A drone's camera unit of about 0.33 kg hangs on four soft rubber dampers, and this part holds their upper ends; one goes on each of 400 aircraft a year. From its centre, the dampers stand at (±32.5, ±32.5) mm, and each has a groove 8.5 mm in diameter and 2 mm wide between a 12 mm lip and a body that seats on 12 mm and swells to 16 mm. Two V-shaped yokes carry the part from rails above: they stand at Y = ±32.5 mm, are 8 mm thick, and pass its level within 15 mm of the centreline, and each sends a 12 mm wide tongue inward beneath it with an M3 thread at (0, ±10). In a hard landing each damper pulls with about 11 N.

The dampers' grooves are 2 mm wide, and that settles the thickness: a flat plate of 2 mm phenolic laminate, routed. It is light, and stiff enough for 11 N at each corner.

- **Damper holes:** 8.5 mm, so the 12 mm lips button through and hold. Each sits in a round lobe of 11.5 mm radius, which leaves 7.25 mm of laminate round the hole and a full seat for the damper's body.
- **Notches:** front and rear edges are cut back to 28.3 mm over a width of 35 mm. The yokes' inner faces are at 28.5 mm, so they pass with 0.2 mm to spare and keep the plate square.
- **Screws:** two 3.2 mm holes at (0, ±10) clamp the plate down on the tongues.
- **Waist:** the sides draw in to 42 mm, since little load passes there.
- **Openings:** there is also a 28 x 9 mm window, an 8 mm centre hole and two 4 mm eyes.
- **Corners:** the inside corners have a 2 mm radius for the cutter.

The model, in CadQuery:

```python
"""Upper damper plate."""

import math
import cadquery as cq

CLEAR = {2: 2.2, 2.5: 2.7, 3: 3.2, 6: 6.4}  # ISO 273 fine clearance holes
ROUTED_R = 2
DAMPER_AT = 32.5
DAMPER_LOBE_R = 11.5
DAMPER_PLATE_T = 2
DAMPER_NECK_D = 8.5
UPPER_EDGE = [(17.5, 28.3), (17.5, 33.5), (32.5, 33.5), (32.5, 22), (21, 12)]  # one quarter, from the yoke's notch round to the waist
UPPER_WINDOW, UPPER_WINDOW_Y, UPPER_HOLE_D, UPPER_EYE_AT, UPPER_EYE_D = (28, 9), 20, 8, (13, 4), 4
YOKE_SCREW_AT = 10


def pair(x, y):
    return [(x, y), (x, -y)]


def quad(x, y):
    return pair(x, y) + pair(-x, y)


half = [(x, -y) for x, y in UPPER_EDGE] + UPPER_EDGE[::-1]
lobes = cq.Workplane("XY").pushPoints(quad(DAMPER_AT, DAMPER_AT)).circle(DAMPER_LOBE_R).extrude(DAMPER_PLATE_T)
window = (
    cq.Workplane("XY")
    .center(0, UPPER_WINDOW_Y)
    .rect(*UPPER_WINDOW)
    .extrude(DAMPER_PLATE_T)
    .edges("|Z")
    .fillet(ROUTED_R)
)

plate = (
    cq.Workplane("XY")
    .polyline(half + [(-x, -y) for x, y in half])
    .close()
    .extrude(DAMPER_PLATE_T)
    .union(lobes)
    .edges("|Z")
    .filter(
        lambda e: abs(e.Center().x) < DAMPER_AT - 0.01
        and math.dist((abs(e.Center().x), abs(e.Center().y)), UPPER_EDGE[1]) > 0.01
    )
    .fillet(ROUTED_R)
    .cut(window)
)

result = (
    plate.faces(">Z")
    .workplane(origin=(0, 0, 0))
    .pushPoints(quad(DAMPER_AT, DAMPER_AT))
    .hole(DAMPER_NECK_D)
    .pushPoints([(0, 0)])
    .hole(UPPER_HOLE_D)
    .pushPoints([UPPER_EYE_AT, (-UPPER_EYE_AT[0], UPPER_EYE_AT[1])])
    .hole(UPPER_EYE_D)
    .pushPoints(pair(0, YOKE_SCREW_AT))
    .hole(CLEAR[3])
)
```
